Design the lower main member of the welded truss inside a moving figure's trunk, 20 a year, kept mostly dry under a skin. Positions run from its rear end along its axis. Upright end plates stand 1,638 mm apart, and the member fills the space between them. The upper member runs parallel, 170 mm above, joined by six 40 mm square diagonals that stand on this one. Plates on both sides at 462 mm hold the hip shaft, 60 mm below the axis. A drive plate 184 mm wide is welded to the left side at 942 mm. Its rod pushes with 3.4 kN along the member, 430 mm below the axis and 150 mm to the left. Lighter motor plates join at 246 mm on the left and 1,393 mm on the right, and a 50 mm post below at 1,462 mm. An electrical box is screwed to the left side by two M5 screws, at 787 and 1,077 mm, 16 mm above the axis.

The drive rod, far below the axis, sets the section. Its couple is 3.4 kN x 0.43 m = 1,460 N m, and about half goes each way along the member. In 60 x 60 x 4 mm box tube that is about 50 MPa. The sideways offset adds some 18 MPa. S235 carries the sum of 68 MPa easily.

The diagonals set the width as well. With 8 mm outer corners, a 60 mm tube has a 44 mm flat, so a 40 mm diagonal stands wholly on it. A 50 mm tube of the same wall would leave only 34 mm.

The tube is sawn square to 1,638 mm, and the end plates close it. Two M5 holes are tapped through the left wall only. The 4 mm wall gives five turns of thread, enough for a box that carries no load. The threads are masked when the welded truss is painted.

The part in CadQuery (millimetres):

```python
"""Lower chord."""

import cadquery as cq

NECK_YAW_X = 1225  # from here on in the trunk's frame: origin on the hip axis, x along the spine
TAIL_X = (-510, -1130, -1700)  # the three upright hinges of the tail
BLOCK_RISE = 36.5  # shaft height of a UCP205
THICK = 12  # plate that takes M10 and M12 threads
CHORD = (60, 60, 4)  # box tube: width, height, wall
CHORD_Z = 60
TRUSS = (TAIL_X[0] + BLOCK_RISE + THICK, NECK_YAW_X - BLOCK_RISE - THICK)
BOX_AT = (470, 158)
BOX_FIXING = (290, 164)


def square(side, other=None):
    return [(x * side / 2, y * (other or side) / 2) for x in (-1, 1) for y in (-1, 1)]


def box_tube(section, length):
    """Along x from 0, with the corners of EN 10219."""
    width, high, wall = section
    bore = (
        cq.Workplane("YZ")
        .rect(width - 2 * wall, high - 2 * wall)
        .extrude(length)
        .edges("|X")
        .fillet(wall)
    )
    return (
        cq.Workplane("YZ")
        .rect(width, high)
        .extrude(length)
        .edges("|X")
        .fillet(2 * wall)
        .cut(bore)
    )


def box_holes(chord_z):
    """Along that chord, and above its middle."""
    holes = [(BOX_AT[0] + x - TRUSS[0], BOX_AT[1] + z - chord_z) for x, z in square(*BOX_FIXING)]
    return [(x, z) for x, z in holes if abs(z) < CHORD[1]]


width, _, wall = CHORD
holes = (
    cq.Workplane("XZ", origin=(0, width / 2, 0))
    .pushPoints(box_holes(CHORD_Z))
    .circle(5 / 2)
    .extrude(2 * wall)
)

result = box_tube(CHORD, TRUSS[1] - TRUSS[0]).cut(holes)
```
